This is the turning half of a direct-drive motor that tilts a 21 g camera head. It carries the magnets and passes their torque to the head. z = 0 is the back of its floor, and the motor lies toward +z.

- Magnet ring: 12.36 mm outside, 11.3 mm inside, 3.6 mm long, starting at z = 2.8 mm. Its flux must be closed outside it.
- Fixed winding: coils 10.1 mm across begin at z = 2.45 mm.
- Shaft: 1.99 mm in diameter, bonded in. A 0.8 mm spacer stands between this piece, at z = 2.0 mm, and a bearing.
- Head: a 14.0 mm bore grips from z = 2.6 to 6.3 mm, then opens to 14.5 mm.
- Within 2.1 mm of the axis, camera parts stay beyond z = -2 mm; further out they reach z = -0.4 mm.
- The radial air gap is only 0.15 mm, so magnets, shaft and head must run true together.
- Peak torque 6 mN m; -10 to +50 C; sealed interior.
- 20,000 a year.

With a 0.15 mm air gap, concentricity rules the design. I turn the piece from free-cutting steel, with hub, magnet seat and outside cut in one set-up. Steel also closes the magnets' flux, so the 0.81 mm wall needs no separate ring.

The outside is 14.025 mm, a 0.025 mm press in the head's bore. The torque asks only 0.006/0.007 = 0.9 N at that radius. A chamfered nose starts the press, and a 14.4 mm rim, 0.5 mm thick, stops it at depth.

Inside, the magnet seat is 12.4 mm, which leaves 0.04 mm for adhesive. It ends at a step at z = 2.8 mm that sets the ring's position. The floor is 2 mm thick and clears the coils by 0.45 mm.

Two millimetres is short for holding a 2 mm shaft square. A 4 mm boss behind the floor therefore adds 1.5 mm, for 3.5 mm of bonded length, and stays 0.5 mm short of the camera. The hub's bore is 2.01 mm. Nickel plating keeps rust off.

The part in build123d (millimetres):

```python
"""Rotor cup. Steel, so that it is its own flux ring."""

from build123d import *

CUP_D, CUP_PRESS, CUP_BORE, CUP_STEP_D = 14, 0.025, 12.4, 11.8
CUP_X, CUP_FLOOR, CUP_END = 7.6, 2, 14.4
HUB_D, HUB_OUT, HUB_LEAD_IN = 4, 1.5, 0.15  # the boss behind the cup's floor
CUP_RIM_D = 14.4
CUP_RIM = 0.5
MAGNET_X = 10.4
MOTOR_BEARING = (2, 5, 2.5)
BEARING_BOND = 0.02
JOURNAL_PLAY = 0.01
LEAD_IN = 0.3


def turned(*corners):
    """A solid of revolution about z, from the corners (diameter, z) of its section."""
    with BuildPart() as body:
        with BuildSketch(Plane.XZ):
            with BuildLine():
                Polyline(*[(d / 2, z) for d, z in corners], close=True)
            make_face()
        revolve()
    return body.part


def tubular(front, back, bore):
    """A hollow turned piece. Its outside before and behind its largest diameter, and its bore, all run from the same end."""
    return turned(*front, *back, *reversed(bore))


MOTOR_JOURNAL = MOTOR_BEARING[0] - JOURNAL_PLAY
CUP_HUB = MOTOR_JOURNAL + BEARING_BOND


def rotor_cup_section():
    seat, end, rim, step = CUP_D + CUP_PRESS, CUP_END - CUP_X, CUP_END - CUP_RIM - CUP_X, MAGNET_X - CUP_X
    bore = [(CUP_BORE + 2 * LEAD_IN, end), (CUP_BORE, end - LEAD_IN), (CUP_BORE, step), (CUP_STEP_D, step), (CUP_STEP_D, CUP_FLOOR)]
    hub = [(CUP_HUB + 2 * HUB_LEAD_IN, CUP_FLOOR), (CUP_HUB, CUP_FLOOR - HUB_LEAD_IN), (CUP_HUB, -HUB_OUT)]
    return [(CUP_RIM_D, end), (CUP_RIM_D, rim)], [(seat, rim), (seat, 0.5), (seat - 2 * LEAD_IN, 0), (HUB_D, 0), (HUB_D, -HUB_OUT)], bore + hub


result = tubular(*rotor_cup_section())
```
